Design the base of a bench blotting unit, 1,500 a year. Datum: on the bench under the anode's middle, x rearward, z up.

- Anode: 280 x 256 mm, underside at z = 52.1, held by fifteen M4 screws in its border, 119.5 or 136 mm from the centre lines. It must stay flat under 40 N. A 275 x 230 mm mask lies on it.
- An 8.3 mm terminal post goes down at (-22, 119.5) into a dry space for wiring.
- Lid: 13 N, on two pins with 8 mm heads, axis at x = 182, z = 47. It must rise 10 mm freely, drift up to 2.4 mm rearward, and not come off. Its lugs span y = 92 to 114 on each side.
- Buffer with 20% methanol drips in and is poured out at the rear.
- Two 3.8 mm leads leave on the left. A flat cover closes the underside, its top at z = 14.
- A leaf spring presses on each lug. The left one is the lid's electrical contact, the right one only balances it. They sit at z = 63.5 on M4 screws at (180, 77.5) and (180, -77.5).
- A circuit board hangs in the dry space on two screws, at (-167, 45) and (-167, 123), its top at z = 43.6. A label, 174 x 79 mm, lies on the front slope.
- Room: 510 x 420 mm.

The base has to be a tray, a hinge and a wiring box at once, so I mould it in ABS with 3.5 mm walls.

Nine ribs, 1.8 mm wide, carry the anode above the well's floor and run toward the rear spout. The last 28 mm of the floor rises to the spout at 10 degrees, so a tilt of just over 10 degrees empties it. Seven ribs about 20 mm deep stiffen the floor from below. The fifteen M4 bosses are blind, so only the terminal's bore, 8.5 mm, goes through the well's floor and needs a seal.

Each pin runs in a slot 8.2 mm wide. Its rear flank leans 15 degrees and gives 2.7 mm of drift at full rise. A window behind it ends at z = 61, where it stops the pin's head after 10 mm. Slots form from above and windows from below, so neither needs a slide. The only slide shapes the recess and holes for the two leads' bushes.

The part in CadQuery (millimetres):

```python
"""Base."""

from math import cos, degrees, radians, sin, sqrt, tan
import cadquery as cq

WALL = 3.5
DRAFT = 3
RIM_Z = 3
ARCH_X, ARCH_RISE = (-226, 192), 7
FRONT_X, FRONT_R, FRONT_LEAN, FRONT_CORNER = -254, 850, 16, 4
WAIST_X, WAIST_Y, SIDE_R, SIDE_LEAN = -5, 175, 1800, 17
REAR_X, REAR_R, REAR_LEAN, REAR_CORNER = 198, 2700, 4, 15
CROWN_X, CROWN_R, DECK_Z, DECK_EDGE, WELL_EDGE = 15, 2100, 75, 3, 1.5
ROLL_X, ROLL_R = -135, 310  # the deck rolls off toward the front
WELL_X, WELL_Y, WELL_BOW, WELL_CORNER, LEDGE_Z = (-142.5, 164), 139.5, 800, 14, 50  # takes the 275 x 230 mask
SUMP_X, SUMP_Y, SUMP_PEAK = (-141.5, 147), 131, 157
SUMP_Z, SUMP_RAMP = 45, 10  # the floor's rear end rises to the spout at 10 degrees, so that a tilt just past that empties it
BED_RIB, BED_RIBS, BED_BOSS = 1.8, 9, 8  # the anode lies on ribs between its rows of holes, which run toward the spout
JOIST_T, JOIST_Z, JOISTS_X, JOISTS_Y = 1.8, 21, (-105, -60, 0, 60, 105), (-40, 40)  # ribs under the floor keep the bed flat
SPOUT_Y, SPOUT_X, SPOUT_R, SPOUT_LEAN, SPOUT_EDGE = 36.5, 202, 92, 6, 6
POCKET_X, POCKET_Y, POCKET_Z = 172, (89.5, 116.5), 29
SLIT_Y, SLIT_Z, SLIT_FOOT_Y, SLIT_FOOT_Z = (121, 124), 44, (111, 129), 10
LABEL_X, LABEL_Y, LABEL_Z, LABEL_L, LABEL_BOW, LABEL_CORNER = -151, (-32, 142), 61.5, 79, 800, 7
LABEL_TILT = 12.5
LABEL_FLARE = 50
HINGE_X = 182
HINGE_Z = 47
FLOAT, SLOT_W, SLOT_DRAFT = 10, 8.2, 1
SLOT_FLARE = 15  # the rear flank leans back: the pins move up to 2.4 that way as the lid levels on a thick stack
GUIDE_X, GUIDE_Y, GUIDE_Z = (174, 194), 119, 58  # a cheek round each slot guides the lug over the whole float
WINDOW_LAP, WINDOW_CORNER = 0.2, 2  # the window's core breaks just through the pocket's wall
PIN_D = 8
LUG_Y = (92, 114)
LUG_DRAFT = 0.5
LUG_PLAY = 0.6
PLATE_L = 280
ANODE_CORNER = 8
ANODE_T = 0.91
ANODE_Z = 53
ANODE_PITCH = 6.35
SCREW_X, SCREW_Y = 136, 119.5  # the heads clear 260 x 210 paper
ANODE_SCREWS = [(s * x, s * y) for s in (1, -1) for x, y in [*((x, SCREW_Y) for x in (-125, -45, 35, 115)), *((SCREW_X, y) for y in (-80, 0, 80))]] + [(90, SCREW_Y)]
BED_Z = ANODE_Z - ANODE_T
BAY = 28
M4 = 4
M4_CORE = 3.3
TAP_DEEP = 11
M4_CLOSE = 4.2
CORE_DEEP = 12.5
PILOT = 2.8
BOSS_D = 7
CONTACT_X, CONTACT_Y, CONTACT_Z, CONTACT_RECESS = 180, 77.5, 63.5, 13
CONTACT_PAD, CONTACT_PAD_D = 0.8, 8  # lifts the leaf, so that all of it flexes
TERMINAL_AT, TERMINAL_BOSS, TERMINAL_BOSS_Z, TERMINAL_BORE = (-22, SCREW_Y), 14, 39, 8.5
MAGNET_AT = (-132, 3 * BAY)
COVER_Z = 10
COVER_T = 4
COVER_SCREWS = [(-222, 0), *((x, y) for x in (-125, 0, 125) for y in (-105, 105))]
FEET, FOOT_POST = [(x, y) for x in (-205, 165) for y in (-152, 152)], 13
BOARD_AT = (-171, MAGNET_AT[1])
BOARD_Z = 42
BOARD_T = 1.6
BOARD_HOLES = [(4, -39), (4, 39)]
BUSH_X = -95
BUSH_Y = 166.5
BUSH_Z = 26
BUSH_PITCH = 20
BUSH_RECESS = 14
BUSH_HOLE = 8
BUSH_FLATS = 7.3
BUSH_PANEL = 1.5
BOARD_SCREWS = [(BOARD_AT[0] + x, BOARD_AT[1] + y) for x, y in BOARD_HOLES]
SIDES, SKY = (1, -1), 90
BUSH_PLANE = cq.Plane(origin=(BUSH_X, BUSH_Y, BUSH_Z), xDir=(1, 0, 0), normal=(0, 1, 0))


def slope(angle):
    return tan(radians(angle))


def polar(x, y, r, angle):
    """The point at an angle on a circle round (x, y)."""
    return x + r * cos(radians(angle)), y + r * sin(radians(angle))


def span(xs, ys):
    """A rectangle between two x and two y."""
    middle = (sum(xs) / 2, sum(ys) / 2, 0)
    return cq.Workplane("XY", origin=middle).rect(abs(xs[1] - xs[0]), abs(ys[1] - ys[0])).vals()


def drafted(outline, z0, z1, draft):
    """The outline's wires at z0, carried to z1 and narrowing on the way."""
    solids = []
    for wire in outline:
        start = wire.moved(cq.Location((0, 0, z0)))
        if z1 > z0:
            solids.append(cq.Solid.extrudeLinear(cq.Face.makeFromWires(start), cq.Vector(0, 0, z1 - z0), draft))
        else:
            end = wire.offset2D(-(z0 - z1) * slope(draft), "intersection")[0]
            solids.append(cq.Solid.makeLoft([start, end.moved(cq.Location((0, 0, z1)))]))
    return cq.Workplane(obj=cq.Compound.makeCompound(solids))


def flared(outline, z0, z1, draft, t=0):
    """The outline at z0, widening toward z1, and grown by t on the sides and at z0."""
    grown = [w.offset2D(t + abs(z1 - z0) * slope(draft), "intersection")[0] for w in outline]
    return drafted(grown, z1, z0 - t if z1 > z0 else z0 + t, draft)


def pins(places, d, z0, z1, draft=0.5):
    """Bosses or core pins, d across at z0 and widening toward z1; a negative draft narrows them."""
    height = abs(z1 - z0)
    way = cq.Vector(0, 0, 1 if z1 > z0 else -1)
    cones = [cq.Solid.makeCone(d / 2, d / 2 + height * slope(draft), height, cq.Vector(x, y, z0), way) for x, y in places]
    return cq.Workplane(obj=cq.Compound.makeCompound(cones))


def under_deck(t):
    """All that lies t or more below the deck."""
    axis_z = DECK_Z - CROWN_R
    turn = degrees((CROWN_X - ROLL_X) / CROWN_R)
    crown = (CROWN_X, axis_z, CROWN_R - t)
    roll = (*polar(CROWN_X, axis_z, CROWN_R - ROLL_R, 90 + turn), ROLL_R - t)
    rear, front = polar(*crown, 84), polar(*roll, 90 + turn + 26)
    return (
        cq.Workplane("XZ")
        .moveTo(*rear)
        .threePointArc(polar(*crown, 87 + turn / 2), polar(*crown, 90 + turn))
        .threePointArc(polar(*roll, 90 + turn + 13), front)
        .lineTo(front[0], -9)
        .lineTo(rear[0], -9)
        .close()
        .revolve(14, (0, axis_z), (1, axis_z))
        .rotate((0, 0, axis_z), (1, 0, axis_z), -7)
    )


def cone(x, y, r, lean, top=SKY):
    """An upright cone with radius r at the rim; a positive lean widens it upward."""
    return cq.Workplane(obj=cq.Solid.makeCone(r - RIM_Z * slope(lean), r + (top - RIM_Z) * slope(lean), top, cq.Vector(x, y, 0)))


def envelope(t):
    """The base's outer form, t inside its skin."""
    body = (
        under_deck(t)
        .intersect(cone(FRONT_X + FRONT_R, 0, FRONT_R - t / cos(radians(FRONT_LEAN)), -FRONT_LEAN))
        .cut(cone(REAR_X + REAR_R, 0, REAR_R + t, REAR_LEAN))
    )
    for s in SIDES:
        body = body.cut(cone(WAIST_X, s * (WAIST_Y + SIDE_R), SIDE_R + t / cos(radians(SIDE_LEAN)), SIDE_LEAN))
    for end, r in ((-1, FRONT_CORNER), (1, REAR_CORNER)):
        upright = body.edges().filter(lambda e: abs(e.tangentAt(0.5).z) > 0.8 and end * e.Center().x > 150)
        body = upright.fillet(max(r - t, 1))
    if t < DECK_EDGE:
        deck = body.faces().filter(lambda f: f.normalAt().z > 0.8)
        # the seam between crown and roll lies at one x
        body = deck.edges().filter(lambda e: e.BoundingBox().xlen > 0.1).fillet(DECK_EDGE - t)
    return body


def under_rim():
    """The air under the base's rim, which arches along the sides."""
    return (
        cq.Workplane("XZ")
        .moveTo(ARCH_X[0], RIM_Z)
        .threePointArc((sum(ARCH_X) / 2, RIM_Z + ARCH_RISE), (ARCH_X[1], RIM_Z))
        .lineTo(400, RIM_Z)
        .lineTo(400, -SKY)
        .lineTo(-400, -SKY)
        .lineTo(-400, RIM_Z)
        .close()
        .extrude(400, both=True)
    )


def label_outline(margin=0):
    y0, y1 = LABEL_Y[0] - margin, LABEL_Y[1] + margin
    x, r = LABEL_BOW - LABEL_L, LABEL_BOW + margin
    wire = (
        cq.Workplane("XY")
        .moveTo(margin, y0)
        .lineTo(margin, y1)
        .lineTo(x - sqrt(r**2 - y1**2), y1)
        .threePointArc((x - r, 0), (x - sqrt(r**2 - y0**2), y0))
        .close()
        .val()
    )
    return [wire.fillet2D(LABEL_CORNER + margin, wire.Vertices())]


LABEL_PLACE = cq.Location((LABEL_X, 0, LABEL_Z), (0, 1, 0), -LABEL_TILT)


def well_outline():
    x = WELL_X[1] - WELL_Y**2 / 2 / WELL_BOW
    wire = (
        cq.Workplane("XY")
        .moveTo(WELL_X[0], -WELL_Y)
        .lineTo(x, -WELL_Y)
        .threePointArc((x + WELL_BOW - sqrt(WELL_BOW**2 - WELL_Y**2), 0), (x, WELL_Y))
        .lineTo(WELL_X[0], WELL_Y)
        .close()
        .val()
    )
    wire = wire.fillet2D(WELL_CORNER, [v for v in wire.Vertices() if v.Center().x > 0])
    return [wire.fillet2D(WELL_EDGE, [v for v in wire.Vertices() if v.Center().x < 0])]


def sump_outline():
    points = [(SUMP_X[0], -SUMP_Y), (SUMP_X[1], -SUMP_Y), (SUMP_PEAK, 0), (SUMP_X[1], SUMP_Y), (SUMP_X[0], SUMP_Y)]
    wire = cq.Wire.makePolygon([cq.Vector(*p, 0) for p in points], close=True)
    return [wire.fillet2D(ANODE_CORNER + 2, [v for v in wire.Vertices() if v.Center().x > 0])]


def pockets(t):
    outline = [w for s in SIDES for w in span((POCKET_X, 230), [s * y for y in POCKET_Y])]
    return flared(outline, POCKET_Z, SKY, DRAFT, t)


def sunk(body, hollow, r):
    """The body less the hollow, with a fillet r where the hollow breaks the body's surface."""
    old = cq.Compound.makeCompound(body.edges().vals() + hollow.edges().vals())

    def is_rim(edge):
        return cq.Vertex.makeVertex(*edge.positionAt(0.5).toTuple()).distance(old) > 0.01

    return body.cut(hollow).edges().filter(is_rim).fillet(r)


def base_body(t):
    """The base as a solid, t inside its skin: 0 gives the outside, WALL the room within."""
    spout_x = SPOUT_X - SPOUT_R
    spout = (
        cone(spout_x, 0, SPOUT_R - t, -SPOUT_LEAN, LEDGE_Z - t)
        .edges(">Z")
        .fillet(SPOUT_EDGE - t)
        .rotate((spout_x, 0, 0), (spout_x, 0, 1), 180)
    )
    above_ramp = (
        cq.Workplane(cq.Plane(cq.Location((SUMP_PEAK - 1, 0, LEDGE_Z), (0, 1, 0), -SUMP_RAMP)))
        .workplane(offset=-t)
        .box(800, 400, SKY, centered=(True, True, False))
    )
    basin = (
        flared(sump_outline(), SUMP_Z, LEDGE_Z + 1, DRAFT, t)
        .faces("<Z")
        .edges()
        .fillet(1.5 + t)
        .intersect(above_ramp)
    )
    keyholes = (
        cq.Workplane("XY")
        .pushPoints([(CONTACT_X, s * (CONTACT_Y + 8)) for s in SIDES])
        .slot2D(16 + CONTACT_RECESS, CONTACT_RECESS, 90)
        .vals()
    )
    label = flared(label_outline(0.5 + t / 2), -t, 14, LABEL_FLARE).val().moved(LABEL_PLACE)

    body = envelope(t)
    for hollow in (cq.Workplane(obj=label), flared(well_outline(), LEDGE_Z, SKY, DRAFT, t)):
        body = body.cut(hollow) if t else sunk(body, hollow, WELL_EDGE)
    body = (
        body.cut(flared(span((155, 230), (-SPOUT_Y + 2, SPOUT_Y - 2)), -1, SKY, DRAFT, t).cut(spout))
        .cut(basin)
        .cut(pockets(t))
        .cut(flared(keyholes, CONTACT_Z - CONTACT_PAD, SKY, DRAFT, t))
    )
    if t:
        body = body.cut(pins(ANODE_SCREWS, M4_CORE + 1.3 * t, BED_Z - CORE_DEEP - t, LEDGE_Z))
    return body


def slot_outline():
    """A pin's way, in the side view: a round seat, an upright front flank and a leaning rear one."""
    r, top = SLOT_W / 2, GUIDE_Z + 1
    seat = (HINGE_X, HINGE_Z - PIN_D / 2 + r, r)
    start, end = 180 + SLOT_DRAFT, 360 - SLOT_FLARE
    front, rear = polar(*seat, start), polar(*seat, end)
    return (
        cq.Workplane("XZ")
        .moveTo(*front)
        .threePointArc(polar(*seat, (start + end) / 2), rear)
        .lineTo(rear[0] + (top - rear[1]) * slope(SLOT_FLARE), top)
        .lineTo(front[0] - (top - front[1]) * slope(SLOT_DRAFT), top)
        .close()
    )


def guides():
    """The cheeks on the pockets' outer walls, which guide the lugs and carry the pins."""
    outline = [w for s in SIDES for w in span(GUIDE_X, (s * (LUG_Y[1] + LUG_PLAY), s * GUIDE_Y))]
    cheeks = flared(outline, GUIDE_Z, POCKET_Z - 1, LUG_DRAFT)
    return cheeks.cut(slot_outline().extrude(2 * GUIDE_Y, both=True))


def pin_window(s):
    """The window in the wall behind a guide, open from below; its top keeps the lid captive."""
    way, top = slot_outline().val().BoundingBox(), HINGE_Z + PIN_D / 2 + FLOAT
    inner = POCKET_Y[1] + (top - POCKET_Z) * slope(DRAFT) - WINDOW_LAP
    window = flared(span((way.xmin, way.xmax), (s * inner, s * (SLIT_Y[1] - 1.5))), top, 0, DRAFT)
    return window.faces(">Z").edges("|Y").fillet(WINDOW_CORNER)


def behind_bushes(margin, ys):
    half = (BUSH_PITCH + BUSH_RECESS) / 2 + margin
    return span((BUSH_X - half, BUSH_X + half), [BUSH_Y + y for y in ys])


def shut_offs():
    """The pins' windows, the slits in the rear wall and the flat behind the bushes' panel."""
    tools = flared(behind_bushes(WALL, (-9, -BUSH_PANEL)), BUSH_Z + BUSH_RECESS / 2 - 1, 0, 0.5)
    for s in SIDES:
        tools = (
            tools.union(pin_window(s))
            .union(flared(span((REAR_X - 8, 215), [s * y for y in SLIT_Y]), SLIT_Z, 0, 0.5))
            .union(flared(span((REAR_X - 8, 215), [s * y for y in SLIT_FOOT_Y]), SLIT_FOOT_Z, 0, DRAFT))
        )
    return tools


def bush_seats(out=10):
    """A recess in the left wall for the bushes, and their holes with two flats."""
    recess = cq.Workplane("XY").rect(BUSH_PITCH + BUSH_RECESS, BUSH_RECESS).val()
    recess = recess.fillet2D(2, recess.Vertices())
    holes = (
        cq.Workplane("XY")
        .pushPoints([(s * BUSH_PITCH / 2, 0) for s in SIDES])
        .circle(BUSH_HOLE / 2)
        .extrude(-BUSH_PANEL - 1)
        .intersect(cq.Workplane("XY").rect(2 * BUSH_PITCH, BUSH_FLATS).extrude(-BUSH_PANEL - 1))
    )
    seats = flared([recess], 0, out, DRAFT).union(holes)
    return cq.Workplane(obj=seats.val().moved(cq.Location(BUSH_PLANE)))


cover_top = COVER_Z + COVER_T

# bosses for the cover and the board, the back of the bushes' recess, posts over the feet, the floor's ribs
inside = pins([TERMINAL_AT], TERMINAL_BOSS, TERMINAL_BOSS_Z, SUMP_Z)
for x in JOISTS_X:
    inside = inside.union(flared(span((x - JOIST_T / 2, x + JOIST_T / 2), (-WELL_Y - 2, WELL_Y + 2)), JOIST_Z, LEDGE_Z, 0.5))
for y in JOISTS_Y:
    inside = inside.union(flared(span((WELL_X[0] - 2, SUMP_PEAK), (y - JOIST_T / 2, y + JOIST_T / 2)), JOIST_Z, LEDGE_Z, 0.5))
for places, z in ((COVER_SCREWS, cover_top), (BOARD_SCREWS, BOARD_Z + BOARD_T)):
    inside = inside.union(pins(places, BOSS_D, z, SKY)).cut(pins(places, PILOT, z, SKY, -0.5))
inside = inside.union(flared(behind_bushes(WALL - 1, (-2, 20)), BUSH_Z - BUSH_RECESS / 2 - WALL + 1, BUSH_Z + BUSH_RECESS, 0.5))
inside = inside.union(pins(FEET, FOOT_POST, cover_top, SKY, 0.8).cut(pins(FEET, FOOT_POST - 2.5, cover_top, SKY, -0.8)))

ribs = cq.Workplane("XY").rarray(1, 4 * ANODE_PITCH, 1, BED_RIBS).rect(PLATE_L - 4, BED_RIB).vals()
contacts = [(CONTACT_X, s * CONTACT_Y) for s in SIDES]

base = (
    base_body(0)
    .cut(base_body(WALL).cut(inside))
    .cut(under_rim())
    .union(guides())
    .cut(shut_offs())
    .union(flared(ribs, BED_Z, SUMP_Z - 1, 1))
    .union(pins(ANODE_SCREWS, BED_BOSS, BED_Z, SUMP_Z - 1, 1))
    .union(pins([TERMINAL_AT], TERMINAL_BOSS, LEDGE_Z, SUMP_Z - 1, 1))
    .union(pins(contacts, CONTACT_PAD_D, CONTACT_Z, CONTACT_Z - CONTACT_PAD - 1, DRAFT))
    .cut(bush_seats())
)

result = (
    base.copyWorkplane(cq.Workplane("XY", origin=(0, 0, CONTACT_Z)))
    .pushPoints(contacts)
    .hole(M4_CLOSE, 6)
    .copyWorkplane(cq.Workplane("XY", origin=(0, 0, BED_Z)))
    .pushPoints(ANODE_SCREWS)
    .hole(M4_CORE, CORE_DEEP)
    .pushPoints(ANODE_SCREWS)
    .hole(M4, TAP_DEEP)
    .copyWorkplane(cq.Workplane("XY", origin=(0, 0, LEDGE_Z)))
    .pushPoints([TERMINAL_AT])
    .cskHole(TERMINAL_BORE, TERMINAL_BORE + 1, 90, LEDGE_Z - JOIST_Z)
)
```
